The writing head of a desk plotter rolls along a 20 mm square beam on this plate. Measure from the beam's axis: x along it, y up, z to the front.

- V-wheels on M5 axles at x = ±23, y = -19.94, and at x = 0, y = 19.94. Spacers end at z = 13.5, and a steel washer, 14 mm across and 1 mm thick, lies between each and this plate. The upper spacer is eccentric, with a 7.1 mm collar 0.75 off its axle, and must turn for adjustment. Axle heads are 2.75 mm high; torque 1.5 N m.
- A flat pen plate, x = -23 to 30, covers the front. Two M3 screws hold it, at x = ±13.5, y = 6.5, and are loosened often. Keep its seat within z = 24.
- A 6 mm belt ends here from both sides with up to 25 N. A glued guide, 4 mm thick, has 2.8 mm pegs at x = ±16, y = -5; the belt comes through at x = ±(19.5 to 22.5).
- Between y = -15 and -9, the width is limited to 73 mm.
- 200 a year.

The pen plate lies flat over the axle heads, so the heads must sink into this piece. That sets its thickness: a 1 mm washer and a 2.75 mm head need a 4 mm pocket, and 3 mm of plastic stays under it, 7 mm in all. With the spacers' 1 mm washers behind it, the back is at z = 14.5 and the front at z = 21.5.

The lower pockets are 14.6 mm across for 14 mm washers, which keep the axles' 1,500 N pull under 15 MPa. The upper pocket is 1.5 mm wider, because that axle orbits as the eccentric is turned.

The plate is 68 mm wide, inside the 73, and 59 high, which leaves walls round the pockets. Two 4 mm holes take brass inserts, as threads in plastic would wear with frequent loosening.

Each belt end turns half round a post and is tied to a finger 4 mm thick. The finger lies 3 mm behind the front, so the belt clears the pen plate.

It is printed solid in PETG, on the face that the spacers' washers bear on.

The model, in CadQuery:

```python
"""X carriage."""

import cadquery as cq

LEAD_IN = 0.5
M5_CLEAR = 5.3
INSERT_D = 4  # brass heat-set insert, M3 x 4
RAIL = 20
HALF = RAIL / 2
BEARING_625 = (5, 16, 5, 8.5)
SHIM_T = 1
WHEEL_PITCH, WHEEL_PRELOAD = 46, 0.06  # the eccentric presses all three wheels into the vees
AXLE_OFF = 20 - WHEEL_PRELOAD
SPACER_L = 8
AXLE_WASHER_D = 14
AXLE_WASHER_T = 1
ECCENTRIC_THROW = 0.75
COLLAR_HOLE = 7.3
HUB_HALF = SHIM_T / 2 + BEARING_625[2]
PLATE_BACK = HUB_HALF + SPACER_L + AXLE_WASHER_T  # rail's axis to a carriage plate
Y_PLATE_T = 4
PEG_HOLES, PEG_HOLE_DROP, PEG_HOLE_D = 32, 5, 3
PEG_SLOT_L = 3.6  # the far hole is drawn out, to take up the scatter of two prints
GUIDE_T = 4
X_PLATE_W, X_PLATE_T = 68, 7
X_PLATE_LOW, X_PLATE_HIGH = 29, 30
X_HEAD_POCKET_D, X_HEAD_POCKET = AXLE_WASHER_D + 0.6, 4
ANCHOR_POST, ANCHOR_SLOT, ANCHOR_H, ANCHOR_END, FINGER_H = 22.5, 3, 6.6, 48, 10
POST_R = (GUIDE_T + Y_PLATE_T) / 2
TIES_AT = (38.5, 44.5)
TIE_W = 2.5
TIE_T = 1
PEN_PLATE_BACK = PLATE_BACK + X_PLATE_T
PEN_SCREWS = 27
PEN_SCREW_Y = 6.5
PAIR_ABOVE = [(-WHEEL_PITCH / 2, AXLE_OFF), (WHEEL_PITCH / 2, AXLE_OFF)]
PAIR_BELOW = [(x, -y) for x, y in PAIR_ABOVE]
ONE_ABOVE = (0, AXLE_OFF)


def anchor_fingers():
    """The two fingers that the belt's ends are tied to, grooved behind for the ties."""
    return (
        cq.Workplane("XY", origin=(0, 0, PLATE_BACK))
        .moveTo(ANCHOR_POST, 0)
        .box(ANCHOR_END - ANCHOR_POST, FINGER_H, Y_PLATE_T, centered=(False, True, False))
        .pushPoints([(at, 0) for at in TIES_AT])
        .rect(TIE_W + 0.5, FINGER_H)
        .cutBlind(TIE_T)
        .mirror("YZ", union=True)
    )


def belt_ways():
    """By these the belt's two ends pass through guide and carriage, each half round a post, which takes most of the pull off the ties."""
    inner = ANCHOR_POST - ANCHOR_SLOT
    post = (
        cq.Workplane("XZ")
        .moveTo(ANCHOR_END, PLATE_BACK)
        .slot2D(2 * (ANCHOR_END - ANCHOR_POST), 2 * POST_R)
        .extrude(ANCHOR_H / 2, both=True)
    )
    return (
        cq.Workplane("XZ")
        .moveTo(inner, HALF)
        .rect(ANCHOR_END - inner, PEN_PLATE_BACK - HALF, centered=False)
        .extrude(ANCHOR_H / 2, both=True)
        .cut(post)
        .mirror("YZ", union=True)
    )


def peg_holes(plate):
    """For the belt guide's pegs, with a lead-in behind: the round hole places the guide, and the slot keeps it level."""
    for wider, depth, taper in ((0, X_PLATE_T, 0), (2 * LEAD_IN, LEAD_IN, 45)):
        plate = (
            plate.copyWorkplane(cq.Workplane("XY", origin=(0, 0, PLATE_BACK)))
            .moveTo(-PEG_HOLES / 2, -PEG_HOLE_DROP)
            .circle((PEG_HOLE_D + wider) / 2)
            .moveTo(PEG_HOLES / 2, -PEG_HOLE_DROP)
            .slot2D(PEG_SLOT_L + wider, PEG_HOLE_D + wider)
            .cutBlind(depth, taper=taper)
        )
    return plate


carriage = (
    cq.Workplane("XY", origin=(0, 0, PLATE_BACK))
    .moveTo(0, -X_PLATE_LOW)
    .box(X_PLATE_W, X_PLATE_LOW + X_PLATE_HIGH, X_PLATE_T, centered=(True, False, False))
    .edges("|Z")
    .fillet(1)
    .pushPoints(PAIR_BELOW)
    .circle(M5_CLEAR / 2)
    .cutBlind(X_PLATE_T)
)
carriage = peg_holes(carriage)
carriage = (
    carriage.copyWorkplane(cq.Workplane("YX", origin=(ONE_ABOVE[0] + ECCENTRIC_THROW, ONE_ABOVE[1], PLATE_BACK)))
    .pushPoints([(0, 0)])
    .cskHole(COLLAR_HOLE, COLLAR_HOLE + 0.6, 90)
    # the axles' heads and washers lie under the pen plate, the top one with room to orbit
    .copyWorkplane(cq.Workplane("XY", origin=(0, 0, PEN_PLATE_BACK)))
    .pushPoints(PAIR_BELOW)
    .circle(X_HEAD_POCKET_D / 2)
    .moveTo(ECCENTRIC_THROW, AXLE_OFF)
    .circle(X_HEAD_POCKET_D / 2 + ECCENTRIC_THROW)
    .cutBlind(-X_HEAD_POCKET)
    .pushPoints([(-PEN_SCREWS / 2, PEN_SCREW_Y), (PEN_SCREWS / 2, PEN_SCREW_Y)])  # for brass inserts
    .cskHole(INSERT_D, INSERT_D + 0.6, 90)
    .union(anchor_fingers())
    .cut(belt_ways())
)

result = carriage
```
